A stepping drive holds a patient's thigh from below in an open cradle, closed on top by a 50 mm strap. The cradle stands on a bracket with two 4.1 mm holes, 14 mm apart across the leg, and at each upper end it meets a flat strap ring, 36 mm wide at its foot, whose 4.1 mm hole lies 88 mm above the bracket's face. It must take thighs up to 160 mm across, follow their shape as the strap is tightened, and pass on up to 1,400 N both upward and downward at every step; sweat and disinfectant reach it, and 80 are needed a year.

Pushing up, a soft thigh spreads past the bracket's 27 mm flat onto the band. Evenly over 160 mm, 1,400 N puts about 580 N on each side, 33 mm out from that flat: 19 N m, or about 520 MPa of bending, which spring-hard 301 takes and soft stainless doesn't. Pulling down, the strap draws the band's ends upward. A stiff cradle would have to carry that in bending, and a 2.5 mm strip can't. So the band is left free to close on the thigh and pull like a sling, where 700 N a side is only about 9 MPa of tension.

Closing has its price. Bending the corners from 66 to 60 mm inside radius costs about 360 MPa, which would leave soft stainless bent. Spring-hard 301 comes back. How it shares the load with a soft thigh needs a test.

The strip is 36 mm wide, like the rings. It has a 38 mm flat for the bracket, is 170 mm wide inside and rises to 100 mm. It is laser cut with its four holes and then rolled, with no tool to pay for. The laser leaves square, sharp edges, which would press on the thigh at every step. So the four end corners are cut to a radius of 5 mm, and before the strip is rolled, the edges all round its outline are rounded to 1 mm on both faces. The holes are only deburred, so that the rivets' heads keep their seats.

CAD program (FreeCAD, mm):

```python
"""Cuff band."""

import math
import FreeCAD as App
import Part
from FreeCAD import Vector

CUFF_R = 66
CUFF_W = 36
CUFF_FLAT = 19
CUFF_T = 2.5
CUFF_RIVET_X = 7
RING_RIVET_Z = CUFF_R + 22
EDGE_R = 1
CORNER_R = 5
X, Y, Z = Vector(1, 0, 0), Vector(0, 1, 0), Vector(0, 0, 1)
SIDES = (-1, 1)

high = CUFF_R + 34


def trough(r):
    """A solid U with bottom corners of radius r, across the width of the cuff."""
    y, centre = -CUFF_W / 2, CUFF_R + CUFF_T
    x, d = CUFF_FLAT + r, r * math.sqrt(0.5)
    top_left, top_right = Vector(-x, y, high), Vector(x, y, high)
    wall_left, wall_right = Vector(-x, y, centre), Vector(x, y, centre)
    flat_left, flat_right = Vector(-CUFF_FLAT, y, centre - r), Vector(CUFF_FLAT, y, centre - r)
    wire = Part.Wire([
        Part.LineSegment(top_left, wall_left).toShape(),
        Part.Arc(wall_left, Vector(-CUFF_FLAT - d, y, centre - d), flat_left).toShape(),
        Part.LineSegment(flat_left, flat_right).toShape(),
        Part.Arc(flat_right, Vector(CUFF_FLAT + d, y, centre - d), wall_right).toShape(),
        Part.LineSegment(wall_right, top_right).toShape(),
        Part.LineSegment(top_right, top_left).toShape(),
    ])
    return Part.Face(wire).extrude(Y * CUFF_W)


band = trough(CUFF_R + CUFF_T).cut(trough(CUFF_R))
corners = [e for e in band.Edges if e.CenterOfMass.z > high - 0.01 and abs(e.Length - CUFF_T) < 0.01]
band = band.makeFillet(CORNER_R, corners)

# Rounded all round for the thigh; lines as long as the strip is thick or wide only part faces that run on smoothly
rims = [e for e in band.Edges if abs(e.Length - CUFF_T) > 0.1 and abs(e.Length - CUFF_W) > 0.1]
band = band.makeFillet(EDGE_R, rims)

holes = [Part.makeCylinder(4.1 / 2, 200, Vector(-100, 0, RING_RIVET_Z), X)]
for s in SIDES:
    holes.append(Part.makeCylinder(4.1 / 2, CUFF_T + 2, Vector(s * CUFF_RIVET_X, 0, -1), Z))

result = band.cut(holes)
Part.show(result)
```
